Job: the lever by which a servo lowers the wing flap of an indoor aircraft. Two per aircraft, six a year.

Origin is the flap's hinge axis, in the flap's underside. The flap is a 1 mm sheet that starts 0.5 mm behind the axis, and travels from level to 62° down. A carbon tube of 2 mm diameter lies on its top, 18 mm behind the axis, and must be tied to the horn so that it carries the twist along the flap.

The servo sits on the wing. Its shaft is parallel to the hinge, 18 mm ahead of it and 6 mm above it. It has a 7 mm arm and turns 120° at most. A pushrod of 0.8 mm wire, 18 mm between its ends, links the arm to the horn and turns in a hole at each. The servo stalls at 20 N mm, which puts 2.9 N on the rod when the arm is square to it, and up to 5.1 N at the ends of the travel. Play in the linkage should stay small.

The one-way travel settles the geometry. With an upright horn of 11 mm, the eye would end 27.7 mm from the servo's shaft when the flap is down, but arm and rod together reach only 25 mm. I lean the eye forward by 31°, half the travel, so it swings equally to both sides of upright. The servo then turns 108°. A radius of 13 mm would again be out of reach, so it stays at 11 mm.

The horn is laser-cut from 1.5 mm ABS. The eye is drilled to 0.85 mm for the 0.8 mm wire, which keeps play low. The stall load is highest with the flap level, where the rod's lever on the servo's shaft is only 3.9 mm: 20 / 3.9 = 5.1 N. On the wire's 0.8 mm by 1.5 mm that gives 4.3 MPa, about a tenth of the yield strength of ABS.

The foot is a tab that fills the flap's thickness from 3.5 to 23 mm behind the axis, and so runs past the tube. A shoulder ahead of it rests on the sheet and sets the height. The tube passes through a 2.1 mm hole and is glued there.

CAD program (OpenSCAD, mm):

```openscad
// Flap horn. Leans forward, since all of the flap's travel is downward.

$fn = 96;
eps = 0.01;

PLASTIC = 1.5;
WIRE_HOLE = 0.85;
GLUE = 0.1;
FLAP_HORN_R = 11;
HORN_FROM = 3.5;
FLAP_HORN_TO = 23;
HORN_EYE = 2.3;
TORQUE_D = 2;
FLAP_TUBE = [-90, 18, 220];
FLAP_DROOP = 62;
FLAP_LEAN = FLAP_DROOP / 2;
FLAP_T = 1;  // the thinnest sheet, since the flaps lie far behind the balance point
lean = FLAP_LEAN;
reaches = [FLAP_HORN_R];
sheet = FLAP_T;
horn_to = FLAP_HORN_TO;
tube_at = FLAP_TUBE[1];
thickness = PLASTIC;

eyes = [for (reach = reaches) reach * [-sin(lean), cos(lean)]];

// A point on the rim around an eye, at an angle from the horn's lean
function rim(eye, a) = eye + HORN_EYE * [cos(a + lean), sin(a + lean)];

module outline() {
    polygon(concat(
        [for (a = [40 : 2.5 : 180]) rim(eyes[0], a)],
        [
            rim(eyes[len(eyes) - 1], 215),
            [HORN_FROM - 1.5, sheet + 1.5],
            [HORN_FROM - 1.5, sheet],
            [HORN_FROM, sheet],
            [HORN_FROM, 0],
            [horn_to, 0],
            [horn_to, sheet + 1],
            [tube_at + 1, sheet + TORQUE_D + 1.5],
            [HORN_FROM, sheet + TORQUE_D + 3]
        ]
    ));
}

module horn() {
    difference() {
        linear_extrude(height = thickness, center = true)
            outline();
        for (eye = eyes)
            translate(eye)
                cylinder(d = WIRE_HOLE, h = thickness + 2 * eps, center = true);
        translate([tube_at, sheet + TORQUE_D / 2])
            cylinder(d = TORQUE_D + GLUE, h = thickness + 2 * eps, center = true);
    }
}

horn();
```
